In a servo's gear train this small pinion takes the torque of a 54-tooth wheel, 0.8 mm thick, fixed on its lower end, and drives the next wheel at up to 0.1 N·m and 2,800 rpm in grease. It turns on a standing 1.995 mm pin between a thrust face at z = 0 and a shim at 2.5. The wheel it drives has 45 teeth, module 0.3, shift -0.22, lies at z 1.15 to 2.35 and is 8.7 mm away; the ratio is 3.75. Above z = 2.6 the tips of a large output wheel, 17.3 mm across and 10.9 mm away, pass overhead and can sink by 0.1 mm. Build 3,000 a year.

A ratio of 3.75 against 45 teeth gives 12, with a shift of +0.75 that suits the 8.7 mm centres and avoids undercut. I turn it from 16MnCr5, ream the bore, hob it and case-harden it. The 2.03 mm bore is plugged for hardening, since it is too small for us to grind, and has 0.035 mm play on the pin.

One hob pass cuts the whole length. Over the lowest 0.9 mm the teeth are turned down to 4.1 mm and become keys for the 54-tooth wheel; the step above them stops it. That length is 0.1 mm more than the wheel's thickness, so the pinion's end takes the thrust and the wheel doesn't rub. With only 0.64 mm between bore and root, a press fit would close the bore, so the wheel is to be bonded.

The total length of 2.45 mm leaves 0.05 mm end play. The tip circle reaches 0.025 mm under the output wheel's, so the upper tooth ends are chamfered 0.3 mm.

The part in CadQuery (millimetres):

```python
"""First pinion. The upper tooth ends are chamfered, as they run close under the output wheel's tips."""

import math
import cadquery as cq

LEAD_IN = 0.3
FIRST_PINION = (0.3, 12, 0.75, 4.55, 0.015)
PRESSURE_ANGLE = 20
FIRST_STUB_D = 4.1
THRUST_STEP, GEAR_LEAD, GEAR_EDGE = 0.1, 0.15, 0.1
FIRST_WHEEL_B = 0.8
FIRST_PINION_B = 1.55
FIRST_BORE = 2.03
FIRST_STUB_L = THRUST_STEP + FIRST_WHEEL_B


def polar(r, angle):
    return r * math.cos(angle), r * math.sin(angle)


def root_d(gear):
    module, teeth, shift, *_ = gear
    return module * (teeth - 2.5 + 2 * shift)


def gear_outline(gear):
    """Involute teeth, the first on +X."""
    module, teeth, shift, full_d, thinning = gear
    alpha, pitch = math.radians(PRESSURE_ANGLE), 2 * math.pi / teeth
    base, root, tip = module * teeth / 2 * math.cos(alpha), root_d(gear) / 2, full_d / 2
    start = max(base, root)

    def half(r):
        roll = math.acos(min(base / r, 1))
        return (math.pi / 2 + 2 * shift * math.tan(alpha) - thinning / module) / teeth + math.tan(alpha) - alpha - math.tan(roll) + roll

    flank = [start + (tip - start) * (k / 5) ** 1.5 for k in range(6)]
    outline = cq.Workplane("XY").moveTo(*polar(root, -half(start)))
    for at in (k * pitch for k in range(teeth)):
        if start > root:
            outline = outline.lineTo(*polar(start, at - half(start)))
        outline = (
            outline
            .spline([polar(r, at - half(r)) for r in flank[1:]], includeCurrent=True)
            .threePointArc(polar(tip, at), polar(tip, at + half(tip)))
            .spline([polar(r, at + half(r)) for r in flank[-2::-1]], includeCurrent=True)
        )
        if start > root:
            outline = outline.lineTo(*polar(root, at + half(start)))
        outline = outline.threePointArc(polar(root, at + pitch / 2), polar(root, at + pitch - half(start)))
    return outline.close()


def pinion_teeth(gear, face, stub_d, stub_l):
    """Shortened teeth from z = 0, then the working teeth; the step between them stops the wheel."""
    relief = (
        cq.Workplane("XZ")
        .polyline([(stub_d / 2 - GEAR_LEAD, 0), (stub_d, 0), (stub_d, stub_l), (stub_d / 2, stub_l), (stub_d / 2, GEAR_LEAD)])
        .close()
        .revolve(360, (0, 0, 0), (0, 1, 0))
    )
    return gear_outline(gear).extrude(stub_l + face).cut(relief)


def bored_pinion(gear, face, stub_d, stub_l, bore):
    """It turns on the centre pin."""
    return (
        pinion_teeth(gear, face, stub_d, stub_l)
        .cut(cq.Workplane("XY").circle(bore / 2).extrude(stub_l + face))
        .edges(cq.selectors.RadiusNthSelector(0))
        .chamfer(GEAR_EDGE)
    )


length, end_r = FIRST_STUB_L + FIRST_PINION_B, FIRST_PINION[3] / 2 - LEAD_IN
cone = (
    cq.Workplane("XZ")
    .polyline([(0, 0), (end_r + length, 0), (end_r, length), (0, length)])
    .close()
    .revolve(360, (0, 0, 0), (0, 1, 0))
)

result = bored_pinion(FIRST_PINION, FIRST_PINION_B, FIRST_STUB_D, FIRST_STUB_L, FIRST_BORE).intersect(cone)
```
